An ultrasonic ranger on an indoor rover is swung 90 degrees each way by a servo above it, and this bracket joins the two; one is made a year. From the pan axis and the underside of the servo's horn, the horn has two M2 holes 11.5 mm to either side of the axis, and a centre screw whose 4 mm head, 1.6 mm high, hangs below it. The ranger's upright 45 x 20 mm board has its back 11 mm ahead of the axis and its middle 11.5 mm down, with 2.2 mm holes on 41 x 16.5 mm and chips 1.5 mm high on the back; a plug 10.2 x 2.5 mm points rearward from it, 19.8 mm down. Screw heads on the rover's floor begin 23.6 mm down, the ranger weighs about 9 g, and it is swung at 500 degrees a second.

The horn's face is level and the board upright, so the bracket is an angle: a 30 mm wide tab under the horn and a 46 x 22.5 mm plate behind the board, both 3 mm thick. With so little mass to swing, stiffness comes easily, and a 2.5 mm gusset fills the corner between them. The plate ends 1.1 mm above the screw heads on the floor.

I print it in PETG, lying on the tab's upper face, so that the face against the horn comes out flat. Four bosses 2 mm high keep the board's chips off the plate. They would overhang in this position, so their flanks slope at 45 degrees and need no support.

The bosses have 1.6 mm pilot holes for 2 mm thread-forming screws, which form their own thread through boss and plate, 5 mm in all. A notch of 13 x 5.5 mm in the lower edge lets the plug through, and a 5 mm hole on the axis clears the centre screw's head.

The part in CadQuery (millimetres):

```python
"""Sensor bracket. A plate with four bosses for the ranger and a tab under the horn, printed on that tab. The origin is on the pan axis, on the horn's face."""

import cadquery as cq

M2_HOLE = 2.2
HORN_HOLES = 23  # two of its holes, drilled out for M2
SONAR_HOLES = (41, 16.5)
SONAR_DROP = 11.5  # below the horn
SONAR_BOSS = (4.4, 2)  # diameter at the tip, and height
SONAR_PILOT = 1.6  # for a 2 mm thread-forming screw
MOUNT_T = 3
MOUNT_PLATE = (46, 22.5)
MOUNT_X = 6  # the plate's back, ahead of the pan axis
MOUNT_ROOT = 2.5  # gusset between plate and tab
MOUNT_TAB = (30, 6)  # width, and length behind the pan axis
MOUNT_NOTCH = (13, 5.5)  # for the plug
MOUNT_HOLE = 5  # takes the centre screw's head

front, (boss_d, boss_h) = cq.Workplane("YZ", origin=(-MOUNT_X - MOUNT_T, 0, 0)), SONAR_BOSS
plate = (
    cq.Sketch()
    .push([(0, -MOUNT_PLATE[1] / 2)])
    .rect(*MOUNT_PLATE)
    .reset()
    .vertices("<Y")
    .fillet(1.5)
    .reset()
    .push([(0, -MOUNT_PLATE[1])])
    .rect(MOUNT_NOTCH[0], 2 * MOUNT_NOTCH[1], mode="s")
    .reset()
)

# flanks of 45 degrees print without support
boss = cq.Solid.makeCone(
    boss_d / 2, boss_d / 2 + boss_h, boss_h, cq.Vector(0, 0, -boss_h), cq.Vector(0, 0, 1)
)
bosses = (
    front.center(0, -SONAR_DROP)
    .rarray(*SONAR_HOLES, 2, 2)
    .eachpoint(lambda loc: boss.moved(loc), True)
)

tab = (
    cq.Workplane("XZ")
    .polyline([
        (-MOUNT_X, 0),
        (-MOUNT_X, -MOUNT_T - MOUNT_ROOT),
        (MOUNT_ROOT - MOUNT_X, -MOUNT_T),
        (MOUNT_TAB[1], -MOUNT_T),
        (MOUNT_TAB[1], 0),
    ])
    .close()
    .extrude(MOUNT_TAB[0] / 2, both=True)
    .edges("|Z and >X")
    .fillet(3)
)

bracket = (
    front.placeSketch(plate)
    .extrude(MOUNT_T)
    .union(bosses)
    .intersect(front.placeSketch(plate).extrude(MOUNT_T, both=True))
    .union(tab)
)
bracket = (
    bracket.copyWorkplane(cq.Workplane("XY"))
    .pushPoints([(0, 0)])
    .hole(MOUNT_HOLE)
    .pushPoints([(0, -HORN_HOLES / 2), (0, HORN_HOLES / 2)])
    .hole(M2_HOLE)
)
bracket = (
    bracket.copyWorkplane(cq.Workplane("YZ", origin=(-MOUNT_X, 0, 0)))
    .center(0, -SONAR_DROP)
    .rarray(*SONAR_HOLES, 2, 2)
    .hole(SONAR_PILOT)
)

result = bracket
```
